Where a hub leaves a belt housing, grit gets in. Close that gap.

The hub is 28 mm in diameter and turns at 60 rpm. It passes through a 30 mm hole in a 1.5 mm sheet wall, on the same axis. On the inside of the wall there is 2.5 mm of depth before the pulley's flange, which is 52 mm across. The seal should fix to that inner face, since legs and cranks pass close outside. It will be greased, and must keep splashed cement water and sand off the belt. There is no pressure. Each robot has four such places, so 800 are needed a year.

At 60 rpm the hub's surface moves at only 0.09 m/s and there is no pressure, so a flat rubber ring does the job; a moulded lip seal would need a housing and more depth than the 2.5 mm available.

The ring is 1 mm thick, which leaves 1.5 mm to the pulley. Its bore is 27.5 mm, so it grips the 28 mm hub by 0.25 all round: light contact that can follow a hub slightly off centre. The outside is 40 mm, which gives a 5 mm wide band for glue round the 30 mm hole.

NBR stands the grease, which would swell EPDM. The ring is laser cut from sheet, so it needs no mould.

The part in FreeCAD (millimetres):

```python
"""Hub wiper."""

import FreeCAD as App
import Part
from FreeCAD import Vector

WIPER_T, WIPER_GRIP, WIPER_W = 1, 0.5, 6  # the ring's thickness, how much smaller its bore is than the hub, and how far it reaches out from the hub's surface
STEP_HUB_D = 28  # the hub's diameter
shaft = STEP_HUB_D

ring = Part.makeCylinder(shaft / 2 + WIPER_W, WIPER_T)
bore = Part.makeCylinder((shaft - WIPER_GRIP) / 2, WIPER_T + 2, Vector(0, 0, -1))

result = ring.cut(bore)
Part.show(result)
```
